Four of these carry a diesel engine with its pumps inside a steel hull, each under one rubber mount. The mount has a flat round foot of 70 mm and an M12 stud 14 mm long that points down. Its axis stands 57 mm from the hull's upright side wall, which is 8 mm weldable steel. With the machine jolting over stumps, the heaviest-loaded mount presses down with up to 5 kN. Oil, water and chaff gather below. The yearly need is 480.

The mount needs a level seat that stands out from a wall, which one fold in a flat blank gives. The blank is laser-cut from 12 mm S235, 90 mm wide, folded to an angle and welded to the wall by its 95 mm leg.

At 5 kN and a lever of 51 mm to the middle of the leg, the 90 × 12 mm section bears 5,000 × 51 / 2,160 = 118 MPa, half the yield. The thickness also serves the stud: it is tapped M12 right through, so no nut has to be held under the engine.

Plate this thick needs a large bend, here 21 mm inside and 33 mm outside. The flat therefore ends 24 mm from the stud's axis on the wall's side, and the mount's rim overhangs the curve there by up to 11 mm. I accept that, since the mount's distance from the wall is given.

CAD program (CadQuery, mm):

```python
"""Engine bracket."""

import cadquery as cq

tub_y = 290
tub_t = 8
engine_feet = [(x, y) for x in (-450, -50) for y in (-225, 225)]

tub_inside = tub_y - tub_t
bracket_sheet = 12


def make_engine_bracket():
    reach = tub_inside - engine_feet[1][1]
    inner = reach - bracket_sheet
    r = 21  # inside radius of the fold
    bend = r + bracket_sheet
    bracket = (
        cq.Workplane("YZ")
        .moveTo(reach, -95)
        .lineTo(reach, -bend)
        .tangentArcPoint((reach - bend, 0), relative=False)
        .lineTo(-45, 0)
        .lineTo(-45, -bracket_sheet)
        .lineTo(reach - bend, -bracket_sheet)
        .tangentArcPoint((inner, -bend), relative=False)
        .lineTo(inner, -95)
        .close()
        .extrude(45, both=True)
    )
    return bracket.cut(cq.Workplane("XY").circle(6).extrude(-bracket_sheet))


result = make_engine_bracket()
```
